- Carries the free end of a slide's ball screw and stops a runaway carriage.
- Datum: the face toward the carriage is x 0; centre line; base underside z 0.
- Bearing 26 outside, 8 wide, at x 5 to 13, axis z 34. It must slide lengthwise as the base warms.
- Base: pads at z 16, y 43 to 65, with the floor at z 9 between them; M8 threads at x 9, y ±55; 5 mm dowels at x 17.5, y ±48.5, standing up 6.
- End plate at x 23, to be located by two 4 mm dowels at y ±40, z 28.
- Grease coupler, 15 across, passes through at y 25.9, z 23.3.
- Two bumpers, 18 across and 17 long, at y ±35.5, z 53, with M4 screws; tips at x -5.
- The worst blow squashes the bumpers by 8.2 mm, so the carriage's end comes to x 3.2. Its underside is at z 44; a tunnel in it, y -26 to 26 and up to z 55, passes over the bearing. Its grease nipples, from y ±51 outward and from z 34 up, run 12 mm ahead of it. Its guide blocks hang below it, y ±34 to ±76 and z 22 to 44; the screw heads on their ends then come to x -0.65.
- The cover's underside is at z 64.3.
- Worst blow: 6.6 kN on the bumpers, away from the carriage. An M8 gives 11 kN of clamping.
- 600 a year.

The blow tries to tip the seat over its heel. It lands 37 mm above the soles, and the M8 screws stand 14 mm from the heel, so they hold 2 × 11 × 14 / 37 = 8.3 kN against 6.6 kN. The base dowels share the push along the slide.

I mill it from 6061-T6 flat bar, soles and bearing bore in one set-up, because their distance sets the screw's height. The bore is 26.02 mm and runs straight through, so the outer ring can slide as the base grows.

Above z 41 the front is cut back 12 mm on both sides of the bearing. The bumpers stand on that shelf wall and reach only 5 mm past the front, which saves length. The M8 heads sink 8 mm into the feet.

One base dowel has a round hole, the other a cross slot, so small errors in their spacing do no harm. A 16 mm port passes the grease coupler.

The part in CadQuery (millimetres):

```python
"""Support seat."""

import math
import cadquery as cq

LEAD_IN = 0.5  # chamfer at bores, spigots and shaft ends
PIN_LEAD_IN = 0.3
CORE = {3: 2.5, 4: 3.3, 5: 4.2, 6: 5.0, 8: 6.8}
REAM_STOCK, REAM_ROOM = 0.2, 0.5  # the drill before a reamer is so much smaller, and goes so much deeper
PRESS, SLIP = 0.03, 0.03  # a dowel's hole under and over its size
PIN_D = 5
SMALL_PIN_D = 4
PIN_SET = 6
PIN_SLOT_L = 6.5  # a dowel's slot lies across the module: it takes thrust and leaves the side free
HEIGHT = 70
PLATE_T = 15
BASE_L = 550
STROKE, OVERTRAVEL = 300, 10  # rated, and the reserve at each end before the bumpers, for limit switches and homing
AXIS_Z = 34  # the screw, above the underside
RAIL_W = 20
RAIL_H = 15.5
RAIL_Y = 55
ELBOW_NECK = 4
SEAT_Z = 16
SHOULDER_Y = RAIL_Y + RAIL_W / 2
END_PIN = (40, 28)
PIN_SLIPPED = (PIN_D + SLIP, PIN_SET + 1)  # diameter, depth
END_PIN_SET = 7.5
END_PIN_PRESSED = (SMALL_PIN_D - PRESS, END_PIN_SET)
GREASE_PORT_D = 16  # through end plate and support seat, for a grease gun's coupler of 15
CARRIAGE_L = 155
FLANGE_D = 48
OIL_ANGLE = -22.5
TAIL_D = 10
FLOAT_BEARING = (TAIL_D, 26, 8)
FLOAT_PLAY = 0.02
FIXED_L, SUPPORT_L = 42, 23
SUPPORT_X = PLATE_T + BASE_L - SUPPORT_L
FOOT_Y, FOOT_Z = SHOULDER_Y - 0.5, SEAT_Z + RAIL_H
TOWER_Y, TOWER_Z, TOWER_R, BELLY_Y, BELLY_Z, BELLY_RUN = 45, 62, 8.5, 28, 10, 12
SUPPORT_SCREW_X = 9
SUPPORT_PIN_X = 17.5
FOOT_PIN_Y = 48.5
# through hole; counterbore's diameter and depth
SUPPORT_HOLE = (9, RAIL_H, 14, 8)  # two M8 at 11 kN, 14 from the heel, keep the soles down under a blow of 8 kN
NOSE_W, NOSE_H, NOSE_R = 44, 40, 4
NOSE_TOP = AXIS_Z + NOSE_H / 2
BUMPER_L = 17
BUMPER_AT = (35.5, 53)
BUMPER_TAP = (4, 12.5, 14.5, 4.6)  # thread, its depth, depth of the core hole, diameter of the lead-in
BUMPER_PROUD = (SUPPORT_X - PLATE_T - FIXED_L - CARRIAGE_L - STROKE) / 2 - OVERTRAVEL  # in front of the seats' feet
SHELF_Z, SHELF_L = 41, BUMPER_L - BUMPER_PROUD  # the towers are cut back for the bumpers and the carriage's end


def pair(y, z):
    """Two places on an end face, left and right."""
    return [(y, z), (-y, z)]


def rows(xs, y):
    """Places on a level face, in a near and a far row."""
    return [(x, y) for x in xs] + [(x, -y) for x in reversed(xs)]


def mirrored(half):
    return half + [(-y, *rest) for y, *rest in reversed(half)]


def on_circle(pcd, angles, z=AXIS_Z):
    return [(pcd / 2 * math.cos(math.radians(a)), z + pcd / 2 * math.sin(math.radians(a))) for a in angles]


GREASE_PORT = on_circle(FLANGE_D + 2 * ELBOW_NECK, [OIL_ANGLE])
SEAT_EDGE = mirrored([(BELLY_Y, BELLY_Z, 3), (BELLY_Y + BELLY_RUN, SEAT_Z, 10), (FOOT_Y, SEAT_Z, 0.8), (FOOT_Y, FOOT_Z, 1), (TOWER_Y, FOOT_Z, TOWER_R), (TOWER_Y, TOWER_Z, 3)])
SHELF_EDGE = mirrored([(FOOT_Y, SHELF_Z, 0), (NOSE_W / 2, SHELF_Z, TOWER_R), (NOSE_W / 2, NOSE_TOP, NOSE_R)])  # open: from one side over the nose to the other


def front(x):
    """An end face that looks toward the carriage."""
    return cq.Plane(origin=(x, 0, 0), xDir=(0, -1, 0), normal=(-1, 0, 0))


def back(x):
    return cq.Plane(origin=(x, 0, 0), xDir=(0, 1, 0), normal=(1, 0, 0))


def top(z):
    return cq.Plane(origin=(0, 0, z), xDir=(1, 0, 0), normal=(0, 0, 1))


def under(z):
    return cq.Plane(origin=(0, 0, z), xDir=(1, 0, 0), normal=(0, 0, -1))


def outline(corners):
    """A face from corners (x, y, radius)."""
    sketch = cq.Sketch().polygon([c[:2] for c in [*corners, corners[0]]])
    for x, y, radius in corners:
        if radius:
            sketch = sketch.reset().vertices(cq.selectors.NearestToPointSelector((x, y, 0))).fillet(radius)
    return sketch.reset()


def turned(profile):
    """A solid of revolution about z from points (radius, z)."""
    return cq.Workplane("XZ").polyline(profile).close().revolve(360, (0, 0, 0), (0, 1, 0))


def mouth(d, lead_in):
    return [(0, 0), (d / 2 + lead_in, 0), (d / 2, -lead_in)]


def drill_point(d, depth):
    return [(d / 2, -depth), (0, -depth - d / 2 / math.tan(math.radians(59)))]


def tapped(d, depth, drilled, mouth_d):
    """The profile of a tapped hole, from its face at z = 0 downward."""
    core = CORE[d]
    return mouth(d, (mouth_d - d) / 2) + [(d / 2, -depth), (core / 2, -depth)] + drill_point(core, drilled)


def reamed(d, depth):
    """The profile of a reamed hole, from its face at z = 0 downward."""
    core = round(d - REAM_STOCK, 1)
    return mouth(d, PIN_LEAD_IN) + [(d / 2, -depth), (core / 2, -depth)] + drill_point(core, depth + REAM_ROOM)


def bore(d, depth):
    """The profile of a bore with a lead-in."""
    return mouth(d, LEAD_IN) + [(d / 2, -depth), (0, -depth)]


def holes(face, places, profile):
    """Cutters for a pattern of holes."""
    cutter = turned(profile).val()
    return cq.Workplane(face).pushPoints(places).eachpoint(lambda loc: cutter.moved(loc), True)


def above_shelf():
    return outline([*SHELF_EDGE[::-1], (FOOT_Y, HEIGHT, 0), (-FOOT_Y, HEIGHT, 0)])


screw_d, screw_depth, head_d, sunk = SUPPORT_HOLE
rise = SHELF_Z - FOOT_Z  # the counterbored holes are sunk from so much higher up
pin_d, pin_depth = PIN_SLIPPED

seat = (
    cq.Workplane("YZ")
    .placeSketch(outline(SEAT_EDGE))
    .extrude(SUPPORT_L)
    .cut(cq.Workplane("YZ").placeSketch(above_shelf()).extrude(SHELF_L))
    .cut(holes(front(0), [(0, AXIS_Z)], bore(FLOAT_BEARING[1] + FLOAT_PLAY, SUPPORT_L)))
    .cut(holes(front(SHELF_L), pair(*BUMPER_AT), tapped(*BUMPER_TAP)))
    .cut(holes(back(SUPPORT_L), GREASE_PORT, bore(GREASE_PORT_D, SUPPORT_L)))
    .cut(holes(back(SUPPORT_L), pair(*END_PIN), reamed(*END_PIN_PRESSED)))
    .copyWorkplane(cq.Workplane(top(SHELF_Z)))
    .pushPoints(rows([SUPPORT_SCREW_X], RAIL_Y))
    .cboreHole(screw_d, head_d, sunk + rise, screw_depth + rise)
    .cut(holes(under(SEAT_Z), rows([SUPPORT_PIN_X], FOOT_PIN_Y), reamed(*PIN_SLIPPED)))
    .cut(
        cq.Workplane(top(SEAT_Z))
        .center(SUPPORT_PIN_X, -FOOT_PIN_Y)
        .slot2D(PIN_SLOT_L, pin_d, 90)
        .extrude(pin_depth)
    )
)

result = seat
```
